We need the second sheet from below in a flying wing's glued stack, 20 a year. It fills the height from 6 to 12 mm above the belly; the stack is 38 mm high. Positions are x/y in mm from the nose, mirrored.

Leading edge: swept 32°, a half ellipse 32 deep over the full stack, up to fins at y 615.5. Hinge line: from x 388, swept 20°. The sheet ends at three quarters of the chord between them, but within y 62 it runs to the rear edge: x 358 up to y 25, then sloping towards 388/165.

The motor bracket's 50 mm wide foot bears on the underside from x 281, pushing up with 83 N near x 288 in a hard landing. Spacers, 6 mm, pass at 288/17 and 320/17; dowels, 5 mm, at 420/560.

Equipment opening: 77/70, 98/85, 122/85, 131/76, 160/76, 204/32, 272/32. Ahead of it stand up to ten balance weights, 40 wide and 4 thick.

Everything inside this sheet can go right through, and its leading edge narrows downwards. It can therefore be routed in one set-up, from below, out of 6 mm extruded polystyrene.

The equipment opening keeps its given outline with 6 mm corners. I extend it forward to x 34 and make that part 48 mm wide. Ten weights need 40 mm of its 43 mm length, and each has 4 mm free at either side, so they can be slid in from the opening.

The spacer holes are 6.2 mm and the dowel holes 5.1 mm, close enough to locate and loose enough for glue. Under the bracket's foot, 83 N spreads over its front 23 mm, about 1,090 mm² of foam, which makes 0.08 MPa. This foam bears that without crushing.

The model, in build123d:

```python
"""Layer 2."""

from itertools import accumulate
from math import cos, radians, sin, tan
from build123d import *

RIGHT, LEFT = 1, -1
SIDES = (RIGHT, LEFT)
SPAN = 1245
SHEET = {1: 6, 2: 6, 3: 7, 4: 7, 5: 6, 6: 6}  # the layers' thicknesses, from the belly up
STEP = {1: 0.5, 2: 0.75, 5: 0.75, 6: 0.5}  # part of the chord at which a layer ends
NOSE_SWEEP, HINGE_SWEEP = 32, 20
ROOT_CHORD = 388  # nose to where the two hinge lines meet
NOSE_ROUND = 32  # depth of the leading edge's half ellipse
REAR, MOUNT_W = 358, 50  # the flat for the motor bracket
TONGUE_W = 124  # layers 1, 2, 5 and 6 run aft as a tongue
NOTCH_X, NOTCH_Y, ELEVON_Y = 388, 165, 172  # the propeller's notch: its front corner, and its side at the hinge
BELLY_END = 280  # layer 1 stops ahead of the bracket's foot
CORNER = 3.5  # inside corners of the routed outlines
DOWEL_L = 32
DOWEL_HOLE = 5.1
DOWEL_SINK = 3
DOWELS = [(420, side * 560) for side in SIDES]
NOOK_X, NOOK_W = 34, 48  # the balance weights' room in the nose, through layers 2 to 5, is open to the bay and takes ten
FIN_T, FIN_H = 7, 120
TENON = (450, 540)
TENON_L = 3
TENON_LEAD = 1
RELIEF_W, RELIEF_DEPTH = 8, 4  # room for the cutter at the corners of tenon and mortise
BAY = ((77, 70), (98, 85), (122, 85), (131, 76), (160, 76), (204, 32), (272, 32))  # the right half, from the front; widest for fingers at the battery's ends
BAY_CORNER = 6
BOLTS = [(x, side * 17) for x in (288, 320) for side in SIDES]
SPACER_HOLE = 6.2
CLAMP_X, CLAMP_L, CLAMP_W, CLAMP_CORNER, CLAMP_PLAY = 304, 46, 48, 4, 0.5
TIP = SPAN / 2 - FIN_T
STACK = sum(SHEET.values())
MID = FIN_H / 2
UNDER = dict(zip(range(1, 8), accumulate(SHEET.values(), initial=MID - STACK / 2)))  # height of each layer's underside
DOWEL_Z = UNDER[2] - DOWEL_SINK
DOWEL_RISE = DOWEL_Z + DOWEL_L + 0.5 - UNDER[6]  # depth of its hole in layer 6
ON_BASE = (Align.CENTER, Align.CENTER, Align.MIN)


def leading_x(y):
    return abs(y) * tan(radians(NOSE_SWEEP))


def hinge_x(y):
    return ROOT_CHORD + abs(y) * tan(radians(HINGE_SWEEP))


def step_x(y, layer):
    return leading_x(y) + STEP[layer] * (hinge_x(y) - leading_x(y))


def rear_x(y):
    return REAR + (NOTCH_X - REAR) * (abs(y) - MOUNT_W / 2) / (NOTCH_Y - MOUNT_W / 2)


def both_halves(half):
    return [*half, *[(x, -y, *r) for x, y, *r in reversed(half) if y]]


def outline(points):
    """A polygon; a corner (x, y, r) is rounded."""
    corners = [p[:2] for p in points]
    if sum(a[0] * b[1] - a[1] * b[0] for a, b in zip(corners, corners[1:] + corners[:1])) < 0:
        corners.reverse()
    with BuildSketch() as shape:
        Polygon(*corners, align=None)
        for x, y, *radius in points:
            if radius:
                fillet(shape.vertices().sort_by_distance((x, y, 0))[0], radius[0])
    return shape.sketch


def tenon():
    """The core's tip, from the front: a tenon with a lead-in, between two reliefs."""
    (front, back), root, end = TENON, TIP - RELIEF_DEPTH, TIP + TENON_L
    return [(front - RELIEF_W, TIP), (front - RELIEF_W, root, CORNER), (front, root, CORNER), (front, end - TENON_LEAD), (front + TENON_LEAD, end),
            (back - TENON_LEAD, end), (back, end - TENON_LEAD), (back, root, CORNER), (back + RELIEF_W, root, CORNER), (back + RELIEF_W, TIP)]


def layer_plan(layer, ahead=0):
    """A layer's outline, with its leading edge moved ahead by that much."""
    half = [(-ahead, 0), (leading_x(TIP) - ahead, TIP)]
    tongue = TONGUE_W / 2
    if layer in STEP:
        half += [(step_x(TIP, layer), TIP), (step_x(tongue, layer), tongue, CORNER)]
    else:
        half += [*tenon(), (hinge_x(TIP), TIP), (hinge_x(ELEVON_Y), ELEVON_Y), (NOTCH_X, NOTCH_Y, CORNER)]
    if layer == 1:
        half += [(BELLY_END, tongue)]
    elif layer in STEP:
        half += [(rear_x(tongue), tongue), (REAR, MOUNT_W / 2, CORNER)]
    else:
        half += [(REAR, MOUNT_W / 2, CORNER)]
    return outline(both_halves(half))


def bay_plan(with_nook=False, with_mount=False):
    """The bay; with_nook adds the trim weights' room ahead of it, with_mount the room over the clamp plate."""
    half = [(x, y, BAY_CORNER) for x, y in BAY]
    if with_nook:
        half[:0] = [(NOOK_X, NOOK_W / 2, CORNER), (BAY[0][0], NOOK_W / 2, CORNER)]
    if with_mount:
        y = CLAMP_W / 2 + CLAMP_PLAY
        half[-1] = (*BAY[-1], CORNER)
        half += [(BAY[-1][0], y, CORNER), (CLAMP_X + CLAMP_L / 2 + CLAMP_PLAY, y, CLAMP_CORNER)]
    return outline(both_halves(half))


def shaped_sheet(layer):
    """A layer's outline with its share of the rounded leading edge and the dowels' holes; z = 0 is its underside."""
    with BuildPart() as sheet:
        extrude(layer_plan(layer, ahead=5), amount=SHEET[layer])
        for side in SIDES:
            sweep = radians(side * NOSE_SWEEP)
            with BuildSketch(Plane((0, 0, MID - UNDER[layer]), x_dir=(cos(sweep), -sin(sweep), 0), z_dir=(sin(sweep), cos(sweep), 0))):
                Rectangle(2 * NOSE_ROUND, 2 * STACK)
                with Locations((NOSE_ROUND, 0)):
                    Ellipse(NOSE_ROUND, STACK / 2, mode=Mode.SUBTRACT)
            extrude(amount=SPAN, both=True, mode=Mode.SUBTRACT)
        low, high = max(DOWEL_Z - UNDER[layer], 0), DOWEL_RISE if layer == 6 else SHEET[layer]
        with Locations(*[(x, y, low) for x, y in DOWELS]):
            Cylinder(DOWEL_HOLE / 2, high - low, align=ON_BASE, mode=Mode.SUBTRACT)
    return sheet.part


with BuildPart() as layer:
    add(shaped_sheet(2))
    extrude(bay_plan(with_nook=True), amount=SHEET[2], mode=Mode.SUBTRACT)
    with Locations(*BOLTS):
        Hole(SPACER_HOLE / 2)

result = layer.part
```
